One cylinder of a V-twin mower engine sends its exhaust forward, but the muffler lies on the other side. This piece leads the gas from the port round to a bellows in the cross pipe.

- Start: the front face of a flat port flange with a 22 mm hole; the gas leaves it straight forward.
- End: 132 mm forward and 116 mm sideways from there, at the same height, pointing sideways
- The bellows has a cuff of 38.3 mm bore, which takes the last 8 mm.
- Both ends are to be gas-tight and permanent.
- Red heat inside, rain outside, engine vibration; a heat wrap is wound round it.
- 150 a year

Both ends lie at one height and at right angles, so a single 90° bend in one plane joins them. I bend it on a mandrel from 38 x 2 mm stainless 304 tube. The cuff's 38.3 mm bore settles the outside diameter, with 0.15 mm all round. The 34 mm bore is well above the port's 22 mm, so the elbow doesn't throttle the gas.

The bend's radius is 70 mm on the centre line, 1.8 times the diameter. The mandrel keeps the section round there. It leaves 132 - 70 = 62 mm of straight tube at the flange and 116 - 70 = 46 mm at the bellows. The cuff needs only 8 mm of that; the rest lets the bender grip and keeps the welds off the bend.

Stainless steel stands the heat and the damp under the wrap, and it is passivated after bending. Both ends are cut square for welding.

CAD program (FreeCAD, mm):

```python
"""Exhaust elbow, drawn where it sits in the machine: x to the rear, y to the right, z up. It starts on the port flange's front face, at (388, 166, 424)."""

import math
import FreeCAD as App
import Part
from FreeCAD import Vector

PIPE_D = 38
PIPE_WALL = 2
PIPE_R = 70
PORT_X = 394
PORT_Y = 166
PORT_Z = 424
PORT_T = 6
CROSS_X = 256
BELLOWS_Y = (50, -30)
ELBOW = [(PORT_X - PORT_T, PORT_Y, PORT_Z), (CROSS_X, PORT_Y, PORT_Z), (CROSS_X, BELLOWS_Y[0], PORT_Z)]


def bent_path(points, radius):
    """The centre line of a tube through three points, with a round right-angled bend."""
    start, corner, end = points
    u = (start - corner).normalize()
    v = (end - corner).normalize()
    bend_start = corner + u * radius
    bend_mid = corner + (u + v) * (radius * (1 - math.sqrt(0.5)))
    bend_end = corner + v * radius
    return Part.Wire([
        Part.LineSegment(start, bend_start).toShape(),
        Part.Arc(bend_start, bend_mid, bend_end).toShape(),
        Part.LineSegment(bend_end, end).toShape(),
    ])


def tube_along(points, radius, diameter, wall):
    points = [Vector(*p) for p in points]
    path = bent_path(points, radius)
    direction = points[1] - points[0]
    outer = Part.Wire(Part.Circle(points[0], direction, diameter / 2).toShape())
    inner = Part.Wire(Part.Circle(points[0], direction, diameter / 2 - wall).toShape())
    return path.makePipeShell([outer], True, False).cut(path.makePipeShell([inner], True, False))


result = tube_along(ELBOW, PIPE_R, PIPE_D, PIPE_WALL)
Part.show(result)
```
